Each arm of our toy drone has a light inside that must be seen from both sides and from below. We need the translucent part, 400,000 a year, to fit left and right arms alike.

Measure from the arm's underside and the middle of the light, with the hinge toward -x. The arm is 8 mm wide there, with 1 mm walls. Each wall has an opening 19.7 mm long and 5.7 mm high, open at the bottom, with upper corners of 1.6 mm radius. A cover plate 1.2 mm thick closes the underside between the walls. It has a slot 17.8 x 3.6 mm with rounded corners, and is fitted last.

The light board, 19 x 5.6 x 0.8 mm, shines down. Its lower face is 4.4 mm up, and it must be held there against the arm's pegs. Their tips pass through the board at x = -3.5 and 7.5 and stand 0.2 mm out below it. Two wires are soldered to that face at x = -7.9. The outside sees knocks and daylight.

Three separate panes would mean twelve small parts per drone to place and glue. I join them into one U-shaped moulding in diffusing polycarbonate, which spreads the light of single LEDs and survives knocks.

Two side panes about 1 mm thick fill the openings with 0.1 mm of play and lie flush with the arm. A web 1.1 mm thick joins them and rests on the cover plate. From the web a tongue of 17.6 x 3.4 mm drops through the slot to the underside. The cover therefore traps the window, with no glue or screws.

Two cross ledges rise from the web to 4.4 mm and press the light board up onto its pegs. The inner one starts at x = -6.35, which leaves the solder joints at -7.9 free. The part is symmetric across the beam, so one moulding serves all four arms.

The part in FreeCAD (millimetres):

```python
"""Light window. One translucent moulding shows in both sides and in the underside of an arm.

x and y run from the arm's hinge pivot, so the middle of the light is at (44.75, 7); z runs up from the arm's underside.
"""

import math
import FreeCAD as App
import Part
from FreeCAD import Vector

WALL = 1.0


def lean(height, draft):
    return abs(height) * math.tan(math.radians(draft))


ARM_W = 8
ARM_JOG = 7
WINDOW_X0, WINDOW_X1, WINDOW_H, SLOT_W, SLOT_L = 35, 54.5, 5.6, 3.4, 17.6
WINDOW_X = (WINDOW_X0 + WINDOW_X1) / 2
COVER_T = 1.2
STRIP_Z = 4.4


def box(x0, x1, y0, y1, z):
    points = [Vector(x0, y0, z), Vector(x1, y0, z), Vector(x1, y1, z), Vector(x0, y1, z)]
    return Part.makePolygon(points + points[:1])


def pad(x0, x1, y0, y1, z0, z1, draft):
    """The outline at z0, drawn to z1 and narrowing on the way."""
    by = lean(z1 - z0, draft)
    return Part.makeLoft([box(x0, x1, y0, y1, z0), box(x0 + by, x1 - by, y0 + by, y1 - by, z1)], True, True)


def window_outline():
    points = [
        Vector(WINDOW_X0, -10, 0),
        Vector(WINDOW_X1, -10, 0),
        Vector(WINDOW_X1 - 0.1, -10, WINDOW_H),
        Vector(WINDOW_X0 + 0.1, -10, WINDOW_H),
    ]
    outline = Part.Face(Part.makePolygon(points + points[:1])).extrude(Vector(0, 30, 0))
    top = [e for e in outline.Edges if e.BoundBox.YLength > 1 and e.CenterOfMass.z > WINDOW_H - 0.01]
    return outline.makeFillet(1.5, top)


def window_slot():
    slot = Part.makeBox(SLOT_L, SLOT_W, COVER_T, Vector(WINDOW_X - SLOT_L / 2, ARM_JOG - SLOT_W / 2, 0))
    return slot.makeFillet(1.5, [e for e in slot.Edges if e.BoundBox.ZLength > COVER_T / 2])


window = pad(WINDOW_X0 - 1, WINDOW_X1 + 1, ARM_JOG - ARM_W / 2, ARM_JOG + ARM_W / 2, 0, WINDOW_H + 1, 0.6)
window = window.common(window_outline())
inside = ARM_W / 2 - WALL - 0.05
window = window.cut(pad(WINDOW_X0 - 2, WINDOW_X1 + 2, ARM_JOG - inside, ARM_JOG + inside, WINDOW_H + 1, COVER_T + 1.1, 0.6))
window = window.cut(Part.makeBox(WINDOW_X1 - WINDOW_X0 + 4, ARM_W - 2 * WALL, COVER_T + 1, Vector(WINDOW_X0 - 2, ARM_JOG - ARM_W / 2 + WALL, -1)))
window = window.fuse(window_slot())
for x in (WINDOW_X0 + 3.6, WINDOW_X1 - 1.2):  # ledges for the light strip
    window = window.fuse(pad(x - 0.2, x + WALL, ARM_JOG - 3.2, ARM_JOG + 3.2, COVER_T + 0.5, STRIP_Z, 0.6))

result = window.removeSplitter()
Part.show(result)
```
